Each aiming drive of a water cannon has a gearmotor inside a sealed tube, and this part holds the motor on the drive's axis. Measure from the gearmotor's mounting face towards the gear it turns. The gearmotor has a 24.95 mm pilot, 3 mm long, and four M4 threads on a 35 mm circle; its 10 mm shaft enters a coupling that begins 16 mm from the face. A bell-shaped housing, bored 48 mm and 57.6 mm outside, ends 6 mm from the face. The tube, bored 58 mm, slides over both and must be watertight. Two M4 × 16 screws pass radially through tube and bell, 11 mm from the face, opposite each other and midway between the gearmotor's threads. Torque peaks at 5 N m. It stands outdoors, in spray; 50 a year.

All the fits are round and on one axis, so the plate is turned from 6061 and anodised. It is 15 mm thick, which stops it 1 mm short of the coupling.

Its front 9 mm, 47.9 mm across, enters the bell. A shoulder then steps up to 57.6 mm and rests on the bell's end, which sets the motor's depth. That rim carries a groove for a 54 × 2 O-ring, sealing against the tube. The ring lies on the motor's side of the radial screws, so water that creeps in at the screws can't run on along the tube to the motor. It has two other ways to the motor's shaft, and both are shut. Screw holes that ran through to the 25 mm bore would let it in along the threads, so they are blind. The tube is 66 mm outside, so a 16 mm screw ends 33 - 16 = 17 mm from the axis; the threads run to 16.5 mm and their core holes to 14.5 mm, which leaves 2 mm of metal before the bore, and 1 mm at the drill's point. The nose has 0.05 mm of play all round in the bell, which would let water past its front end, so it is bedded in sealant: a ring of it goes into the bell's bore just beyond the screw holes, where the nose's front end comes to rest, and a film on nose and shoulder.

The two radial screws thread into the nose and hold tube, bell and plate at once. At 24 mm radius, 5 N m loads each with 5 / 0.048 = 104 N. The 25 mm bore takes the gearmotor's pilot, and four 4.5 mm holes take its screws.

The model, in CadQuery:

```python
"""Motor plate. z = 0 is its front end, toward the coupling; z = 15 lies on the gearmotor's face.
GEARMOTOR_AT, TUBE_SCREW_AT, BELL_END and TUBE_SEAL_AT are counted toward the motor from the middle of the gear that it turns."""

import cadquery as cq

CLEAR = {3: 3.4, 4: 4.5, 5: 5.5, 6: 6.6, 8: 9, 10: 11, 16: 18}
GEARMOTOR_AT = 100
GEARMOTOR_PCD = 35
TUBE_SCREW_AT = 89
MOTOR_PLATE_T, BELL_END, TUBE_SEAL_AT = 15, 94, 97


def turned(points):
    """Revolves a profile of (diameter, z) about z."""
    return cq.Workplane("XZ").polyline([(d / 2, z) for d, z in points]).close().revolve(360, (0, 0, 0), (0, 1, 0))


t = MOTOR_PLATE_T
screws, head, seal = (z + t - GEARMOTOR_AT for z in (TUBE_SCREW_AT, BELL_END, TUBE_SEAL_AT))
plate = (
    turned([(25, 0), (47, 0), (47.9, 0.5), (47.9, head), (57.6, head), (57.6, seal - 1.4), (54.8, seal - 1.4), (54.8, seal + 1.4), (57.6, seal + 1.4), (57.6, t), (25, t)])
    .faces(">Z")
    .workplane(origin=(0, 0, t))
    .polarArray(GEARMOTOR_PCD / 2, 45, 360, 4)
    .hole(CLEAR[4])
)
for s in (-1, 1):
    radial = cq.Workplane("YZ", origin=(s * 24, 0, screws))
    plate = plate.cut(radial.circle(4 / 2).extrude(-s * 7.5))  # M4, blind, so that no water passes along the threads into the bore
    plate = plate.cut(radial.circle(3.3 / 2).extrude(-s * 9.5))  # their core holes

result = plate
```
